Design the small white plate that sits in the collar of a toy robot's grey chest panel. It is decoration, but a child must not be able to prise it off.

The panel's window is 19.7 mm wide and 12.3 mm high, with 3.75 mm corners. Its surface stands 1.2 mm in front of the body's own surface, but only 0.8 mm along the window's lowest 4 mm. Behind the window lies the body shell, 0.8 mm below that surface and curved like it: in plan a superellipse of exponent 2.5, with half axes of 30.7 mm across and 23.8 mm deep at the window's middle. The chest also leans back by about 14 degrees: from the window's lower edge to its upper one, the half axis across shrinks from 31.9 to 29.6 mm and the one in depth from 25.5 to 22.3 mm. The shell has two 2.2 mm holes on the window's horizontal centre line, 5 mm either side of the middle. They run straight back through about 2.5 mm of wall to flat faces that can be reached from inside. Make 200,000 a year.

Glue would need curing time on 200,000 toys, and a snap could be prised out. The two holes suggest pegs that are melted over from inside, so I mould the plate in ABS, which forms well under a hot punch.

The plate is 19.4 x 12 mm and clears its window by 0.15 mm all round. Its back follows the shell's curve, so it lies flat on it. Its front stands 1.3 mm off the body's surface, 0.1 mm above most of the panel round it and 0.5 mm above its lowest part, which leaves little edge for a fingernail. That makes it about 2 mm thick.

The pegs are 2 mm across, and their formed heads are 3.6 mm wide and 1 mm high, so they cannot pull back through 2.2 mm holes. Two pegs also keep the plate from turning. Three low bars, 1.6 mm wide and 0.3 mm high, decorate the face.

CAD program (CadQuery, mm):

```python
"""Chest inset, drawn with the heads of its pegs formed; formed = False gives it as moulded.
The window's middle is at x = 0, z = 109.7. The front faces -y, and y = 0 is the centre of the body's plan."""

import math
import cadquery as cq

DRAFT, PIN_DRAFT = 1.0, 0.6
TORSO = [(46, 37.8, 24, 3.2, 0.74), (54, 37.8, 24.3, 3.2, 0.7), (61, 37.7, 25, 3.1, 0.42), (67.5, 37.8, 26.6, 3, 0.15), (74, 38.8, 28.3, 3, 0.02),
         (81, 39.3, 29, 3, 0),
         (87.5, 37.8, 28.7, 2.9, 0), (93, 35.3, 27.8, 2.75, 0), (99, 33, 26.6, 2.6, 0), (110, 30.7, 23.8, 2.5, 0), (121, 28.7, 21, 2.3, 0), (129, 27, 18.5, 2.3, 0)]
THIGH = 9
PANEL_SUNK, PANEL_PROUD = 0.8, 0.8
INSET_Z, INSET_WIDE, INSET_HIGH = 109.7, 19.4, 12
BAR_Z, BAR_PITCH, BAR_WIDE, BAR_HIGH = 112.5, 3.3, 1.6, 3.6  # three low bars on the inset
INSET_PEGS = [(5, INSET_Z), (-5, INSET_Z)]
PEG = 2
PAD_DEEP = 3.3


def pin(at, d, start, end, draft=PIN_DRAFT):
    """A round pin along +y from start to end, narrowing by draft."""
    x, z = at
    long = end - start
    if not draft:
        return cq.Workplane("ZX", origin=(x, start, z)).circle(d / 2).extrude(long)
    tip = d / 2 - long * math.tan(math.radians(draft))
    return cq.Workplane(obj=cq.Solid.makeCone(d / 2, tip, long, cq.Vector(x, start, z), cq.Vector(0, 1, 0)))


def staked(at, d, start, seat, formed):
    """A peg along y from start through a wall that ends at seat: with its head, or still straight and of the same volume."""
    head_d, head_high, taper = d + 1.6, 1, math.tan(math.radians(PIN_DRAFT))
    if formed:
        return pin(at, d, start, seat).union(pin(at, head_d, seat, seat + head_high, 0))
    stub = d - taper * (2 * (seat - start) + head_high * (head_d / d) ** 2)
    return pin(at, d, start, seat + head_high * (head_d / stub) ** 2)


def row_at(rows, at):
    """The row of a table at any height, on smooth curves through its rows."""
    k = max(i for i in range(len(rows) - 1) if rows[i][0] <= at or i == 0)
    before, a, b, after = rows[max(k - 1, 0)], rows[k], rows[k + 1], rows[min(k + 2, len(rows) - 1)]
    step = b[0] - a[0]
    t = (at - a[0]) / step
    return [(1 + 2 * t) * (1 - t) ** 2 * q + t * t * (3 - 2 * t) * r + step * t * (1 - t) * ((1 - t) * (r - p) / (b[0] - before[0]) - t * (s - q) / (after[0] - a[0]))
            for p, q, r, s in zip(before, a, b, after)]


def rows_of(rows, count):
    return [row_at(rows, rows[0][0] + (rows[-1][0] - rows[0][0]) * k / (count - 1)) for k in range(count)]


def arch(half, high, full, count):
    """Half a section, from seam to seam, as (across, height) points. It leans in by the draft and runs one point past the seam."""
    lean, points = math.tan(math.radians(1.5 * DRAFT)), []
    for k in range(count + 1):
        c, s = math.cos(math.pi * k / count), math.sin(math.pi * k / count)
        r = (abs(c) ** full + abs(s) ** full) ** (-1 / full)
        points.append((c * r * (half - lean * high * s * r), high * s * r))
    past = points[1][1]
    return [(half + lean * past, -past), *points, (-half - lean * past, -past)]


def skin(grid, inset):
    """The front of a body, lofted up through the sections of grid and moved in by inset; it runs a little past the seam plane."""
    wires = []
    for i, row in enumerate(grid):
        low, high = grid[max(i - 1, 0)], grid[min(i + 1, len(grid) - 1)]
        normals = [(high[j] - low[j]).cross(row[min(j + 1, len(row) - 1)] - row[max(j - 1, 0)]).normalized() for j in range(len(row))]
        out = math.copysign(1, -normals[len(row) // 2].y)
        points = [p - n * (out * inset) for p, n in zip(row, normals)]
        if i in (0, len(grid) - 1):  # the ends stay flat
            level = sum(p.z for p in points) / len(points)
            points = [cq.Vector(p.x, p.y, level) for p in points]
        curve = cq.Edge.makeSpline(points, parameters=[float(k) for k in range(len(points))])
        wires.append(cq.Wire.assembleEdges([curve, cq.Edge.makeLine(points[-1], points[0])]))
    return cq.Workplane(obj=cq.Solid.makeLoft(wires))


def torso(inset=0.0):
    """The front half of the torso and trousers."""
    grid = [[cq.Vector(x, -h * (1 - hollow * math.exp(-(x / THIGH) ** 2)), z) for x, h in arch(half, deep, full, 36)]
            for z, half, deep, full, hollow in rows_of(TORSO, 24)]
    return skin(grid, inset)


def chest_y(x, z):
    _, half, deep, full, _ = row_at(TORSO, z)
    return -deep * (1 - (abs(x) / half) ** full) ** (1 / full)


def pad_y(at):
    return round(chest_y(*at) + PAD_DEEP, 1)


formed = True

window = (
    cq.Workplane("XZ", origin=(0, -15, INSET_Z))
    .rect(INSET_WIDE, INSET_HIGH)
    .extrude(20)
    .edges("|Y")
    .fillet(3.6)
)
bars = (
    cq.Workplane("XZ", origin=(0, -15, BAR_Z))
    .rarray(BAR_PITCH, 1, 3, 1)
    .rect(BAR_WIDE, BAR_HIGH)
    .extrude(20)
    .edges("|Y")
    .fillet(0.7)
)

inset = (
    torso(-PANEL_PROUD - 0.5)
    .intersect(window)
    .union(torso(-PANEL_PROUD - 0.8).intersect(bars))
    .cut(torso(PANEL_SUNK - 0.03))
)
for at in INSET_PEGS:
    inset = inset.union(staked(at, PEG, chest_y(*at), pad_y(at), formed))

result = inset
```
